One motor steers both wheels of an axle. Its torque limiter grips the crank by friction, and the crank pulls and pushes two tie rods.

- Datum: the motor's axis, which lies along the cart; y crosswise, z up.
- Limiter: friction linings 68 mm outside on both faces, on a 38 mm hub that must turn freely when it slips.
- Tie rods: ball joints with M10 studs at y ±34, z 120. The ball's centre stands 20 mm off the crank's face.
- A bracket for the angle sensor's magnet is screwed on with two M4 screws at z 52 and 63. It reaches round the limiter and touches the crank from z 41 up.
- Working angle 32° each way.
- Worst load: the limiter slips at 140 N m with all of it on one rod. That is 1.13 kN straight ahead, and 2.2 kN at full lock, where one rod's lever shrinks to 64 mm.

Outdoors, 400 a year.

All of its features are holes through a flat plate with two friction faces, so I laser-cut the crank from 12.7 mm S355. In plate this thick a laser's holes taper and stray by 0.2 mm or so, about as much as the play round the hub and the studs, so the bore and the stud holes are cut small and machined to size. The M4 holes are too small to laser-cut at all: they are drilled 3.3 mm and tapped.

The foot is rounded to the linings' 68 mm, so they bear on metal all round. The 38.3 mm bore lets the limiter's hub turn inside when it slips. The faces are zinc plated, not painted, because paint would rub off under the linings and shift the slip torque.

Above the foot the plate narrows to a neck 32 mm wide, then spreads to 100 mm for the two 10.2 mm stud holes. The neck's foot is 63 mm below the balls. The rods slope down outward, so the pull straight ahead passes 68 mm from the foot's middle and gives 1,130 × 68 / (12.7 × 32² / 6) = 35 MPa. The balls stand off the face, so at full lock the neck is also bent flatwise, by up to about 70 N m. Across a screw hole that is 70,000 / (28 × 12.7² / 6) = 93 MPa. The same pull also twists the neck by about 58 N m, which adds 58,000 / (0.26 × 32 × 12.7²) = 43 MPa of shear. Together that is √(93² + 3 × 43²) = 119 MPa. All of this is low against the 355 MPa at which S355 yields. The bracket's M4 holes lie on the neck's middle line, where the sideways bending is least.

The part in CadQuery (millimetres):

```python
"""Crank."""

import cadquery as cq

CRANK_T = 12.7
STEER_Z = 280
CRANK_X = 315
HOLDER_SCREWS = (52, 63)
LIMITER_D = 68
LIMITER_HUB = 38
BALL_RISE = 20
STUD_HOLE = 10.2
CRANK_BALL = cq.Vector(CRANK_X - BALL_RISE, 34, 400)


def mirrored(half):
    """A whole outline from its +u half."""
    return half + [(-c[0], *c[1:]) for c in reversed(half)]


boss = LIMITER_D / 2
corners = mirrored([
    (boss, -boss, boss - 1),
    (boss, 14, 30),
    (16, 50, 30),
    (16, 85, 20),
    (CRANK_BALL.y + 16, 106, 8),
    (CRANK_BALL.y + 16, CRANK_BALL.z - STEER_Z + 16, 10),
])

part = cq.Workplane("YZ").polyline([c[:2] for c in corners]).close().extrude(CRANK_T)
for y, z, radius in corners:
    part = part.edges(cq.selectors.NearestToPointSelector((CRANK_T / 2, y, z))).fillet(radius)

part = (
    part.faces(">X").workplane(origin=(0, 0, 0))
    .hole(LIMITER_HUB + 0.3)  # the torque limiter's linings grip it on each side of this bore
    .pushPoints(mirrored([(CRANK_BALL.y, CRANK_BALL.z - STEER_Z)]))
    .hole(STUD_HOLE)
    .pushPoints([(0, z) for z in HOLDER_SCREWS])
    .hole(4)
)

result = part
```
